A conveyor stopper needs the pin that carriers run into. It slides 15 mm and carries a piston at its inner end.

Distances are from the top of the cylinder's boss, with the pin raised:
- The tip stands 15 mm above. Carriers strike with 260 N sideways, up to 14 mm above, from any side.
- A plain bush for a 12 mm f7 shaft lies 5 to 15 mm below.
- The tip must pass, on assembly, through seals with a free bore of 11.6 mm.
- The piston stack is drawn against this part 23.4 mm below. First comes a disc 1.5 mm thick with a 9 mm bore, countersunk to 10 mm. Then comes a piston with a 9 mm bore, 8.3 mm deep. The bore's mouth holds a 9 x 1 O-ring, in a groove 10.6 mm across, that seals on this part.
- An M6 x 16 screw clamps the stack with 2,500 N. It reaches 9.7 mm beyond the floor of the piston's bore.
- The piston's guide ring carries 280 N sideways, 32.35 mm below.

Dusty air, 0 to 60 °C. 4,000 a year.

Seals and a plastic bush run on this surface in dusty air, so I choose stainless 303, which also turns well. The ends are turned on bar, then the shaft is ground centreless to 11.97 mm and polished.

From shoulder to tip it measures 15 + 23.4 = 38.4 mm. The tip tapers at 25 degrees over 1 mm to 11.04 mm, small enough to enter the 11.6 mm seals without cutting them.

The stub is 8.98 mm across and 9 mm long. Disc and piston bore together are 9.8 mm deep, so it ends 0.8 mm short and the screw clamps the stack rather than the stub. A 0.4 mm radius at its root fits inside the disc's countersink. Its end tapers at 25 degrees over 1 mm to 8.05 mm, small enough to enter the O-ring, which the groove holds to about 8.6 mm inside.

The stub's root is the weakest section, because the M6 thread runs through it. The guide ring's 280 N acts 8.95 mm away and bends it with 2.5 N m, or 44 MPa. The clamp adds 2,500 / 35 = 71 MPa. Both together stay well under the steel's yield.

The model, in CadQuery:

```python
"""Rod. z = 0 is the shoulder that the piston is drawn against."""

from math import radians, tan
import cadquery as cq

STROKE = 15
BARREL_L = 28
CAP_T = 12.5
BOSS_H = 11.5
ROD_D = 12
LEAD = 0.3  # chamfer on the shoulder's outer edge
LEAD_ANGLE = 25  # lead-in of what a seal passes, as on the rod's tip
DRILL_POINT = 140
SPIGOT_L = 2.6
ROD_PLAY = 0.03  # f7
TIP_L = 1
STUB_D, STUB_L, STUB_PLAY, STUB_R, STUB_LEAD = 9, 9, 0.02, 0.4, 1
M6_D = 6
M6_CORE = 5
M6_CLEAR = 6.6
ROD_THREAD, ROD_DRILLED = 11, 14
LAND = 0.8
WEAR_SEAT_W = 2.5
GROOVE_W = 2.5
MAGNET_T = 2
MAGNET_PLAY = 0.1  # room for glue between the piston's magnet and the disc; part of the piston's height
DISC_T = 1.5
LEAD_SLOPE = tan(radians(LEAD_ANGLE))
POINT_SLOPE = tan(radians(DRILL_POINT / 2))
FRONT_Z = CAP_T + BARREL_L
FRONT_H = CAP_T + BOSS_H
BOSS_Z = FRONT_Z + FRONT_H
TIP_Z = BOSS_Z + STROKE
GROOVE_AT = LAND + WEAR_SEAT_W + LAND
MAGNET_AT = GROOVE_AT + GROOVE_W + LAND
HUB_L = MAGNET_T + MAGNET_PLAY
PISTON_H = MAGNET_AT + HUB_L
PISTON_Z = CAP_T + SPIGOT_L + STROKE
SHOULDER_Z = PISTON_Z + PISTON_H + DISC_T
ROD_L = TIP_Z - SHOULDER_Z


def turned(*corners):
    """A solid revolved about Z, its half section through corners (diameter, z)."""
    return (
        cq.Workplane("XZ")
        .polyline([(d / 2, z) for d, z in corners])
        .close()
        .revolve(360, (0, 0, 0), (0, 1, 0))
    )


d, stub = ROD_D - ROD_PLAY, STUB_D - STUB_PLAY
rod = turned((0, 0), (d, 0), (d, ROD_L - TIP_L), (d - 2 * TIP_L * LEAD_SLOPE, ROD_L), (0, ROD_L))
rod = rod.faces("<Z").edges().chamfer(LEAD)

# Stub for the piston, tapped M6
rod = rod.union(
    turned((0, 0), (stub, 0), (stub, STUB_LEAD - STUB_L), (stub - 2 * STUB_LEAD * LEAD_SLOPE, -STUB_L), (0, -STUB_L))
)
reach = stub / 2 + 0.1
rod = rod.edges(
    cq.selectors.BoxSelector((-reach, -reach, -0.1), (reach, reach, 0.1), boundingbox=True)
).fillet(STUB_R)
hole = [(M6_CLEAR, 0), (M6_D, (M6_CLEAR - M6_D) / 2), (M6_D, ROD_THREAD), (M6_CORE, ROD_THREAD), (M6_CORE, ROD_DRILLED),
        (0, ROD_DRILLED + M6_CORE / 2 / POINT_SLOPE), (0, 0)]
rod = rod.cut(turned(*[(across, depth - STUB_L) for across, depth in hole]))

result = rod
```
